This cap closes the end of a grease-filled gear hub on a cleanroom robot and keeps the input shaft's bearing in its seat.

Measured from the hub's outer face:
- The hub's bore is Ø19. The bearing's outer ring, Ø19, lies 8 mm down and must be held without being pinched.
- A shaft end with an M5 nut, 9.2 mm across, turns inside and ends 1.2 mm below the face.
- The hub has three M3 threads on a Ø28.5 circle, at 0°, 120° and 240°, and an O-ring groove of Ø20.5 to 23.5 in its face.
- The surrounding casting leaves a hole of Ø37.5, about 5.5 mm deep above the face.
- Shaft thrust is about 150 N. The outside is wiped with alcohol.
- The cap must come off for service although the seal sticks.

Because the outside is wiped, the cap is stainless 303, which needs no coating. It is a plain round part, turned from bar.

A spigot of 18.97 mm enters the hub's bore for 7.9 mm and stops 0.1 mm short of the bearing, so the ring is kept but not squeezed. The spigot is hollow, 15.5 mm inside. It can touch only the outer ring, and clears the nut. The hollow goes 2.5 mm past the hub's face, 3.7 mm beyond the shaft's end, and leaves a 2.5 mm floor.

The 37 mm flange is 5 mm thick and fills the casting's hole. Three countersunk M3 screws lie flush in it, outside the O-ring. Two more M3 threads, at 90° and 270°, take jacking screws that push against the hub's face.

The part in build123d (millimetres):

```python
"""Hub cap. z points outward, and the hub's outer face lies at z = 60.5, not at 0."""

import math
from build123d import *

EDGE = 0.3  # lead-in on turned edges
SLIP = 0.03  # off a spigot or a sliding seat
FLOAT = 0.1  # end play of a ring that must not be pinched
CLEAR = {2.5: 2.9, 3: 3.4, 4: 4.5, 6: 6.6}  # ISO 273 medium
SINK_D = 6.72  # head of ISO 10642 M3
BEARINGS = {  # bore, outside, width, inner ring's land: ISO 15
    "626": (6, 19, 6, 10.2), "6800": (10, 19, 5, 12.9), "6901": (12, 24, 6, 15.8), "3800": (10, 19, 7, 13.4)}
SEAT_19 = BEARINGS["6800"][1]
FAR = 80  # long enough to drill right through the cap
HUB_BEARING_Z, HUB_SHOULDER_D = 46.5, 15.5
HUB_BEARING_END = HUB_BEARING_Z + BEARINGS["626"][2]
CAP_D, CAP_Z, CAP_FLOOR, CAP_END, CAP_PCD, CAP_SCREWS = 37, 60.5, 63, 65.5, 28.5, [0, 120, 240]
CAP_JACKS = [90, 270]  # M3 threads to push the cap off by


def polar(r, angle):
    return r * math.cos(math.radians(angle)), r * math.sin(math.radians(angle))


def circle_of(pcd, angles):
    return [polar(pcd / 2, a) for a in angles]


def facing_up(points, z):
    return [Pos(x, y, z) for x, y in points]


def stepped(z, *steps, bore=False, edge=EDGE):
    """A turned contour as (radius, z), from z through steps of (diameter, end). Exposed corners are chamfered."""
    way, points = -1 if bore else 1, []
    radii = [None, *(d / 2 for d, _ in steps), None]
    for k, (d, end) in enumerate(steps):
        r = d / 2
        first, last = (0 if not r else edge if other is None else min(edge, max(way * (r - other), 0) / 2) for other in (radii[k], radii[k + 2]))
        points += [(r - way * first, z), (r, z + first)] if first else [(r, z)]
        points += [(r, end - last), (r - way * last, end)] if last else [(r, end)]
        z = end
    return points


def bored(z, *steps, edge=EDGE):
    return stepped(z, *steps, bore=True, edge=edge)


def half_section(outside, bore=None):
    """The sketch that a round piece is revolved from."""
    bore = bore or [(0, outside[0][1]), (0, outside[-1][1])]
    with BuildSketch(Plane.XZ) as sketch:
        with BuildLine():
            Polyline(*dict.fromkeys([*outside, *bore[::-1]]), close=True)
        make_face()
    return sketch.sketch


HUB_CAP = (stepped(HUB_BEARING_END + FLOAT, (SEAT_19 - SLIP, CAP_Z), (CAP_D, CAP_END)),
           bored(HUB_BEARING_END + FLOAT, (HUB_SHOULDER_D, CAP_FLOOR), (0, CAP_END)))

with BuildPart() as cap:
    revolve(half_section(*HUB_CAP), Axis.Z)
    with Locations(*facing_up(circle_of(CAP_PCD, CAP_SCREWS), CAP_END)):
        CounterSinkHole(CLEAR[3] / 2, SINK_D / 2, counter_sink_angle=90)
    with Locations(*circle_of(CAP_PCD, CAP_JACKS)):
        Hole(3 / 2, FAR)

result = cap.part
```
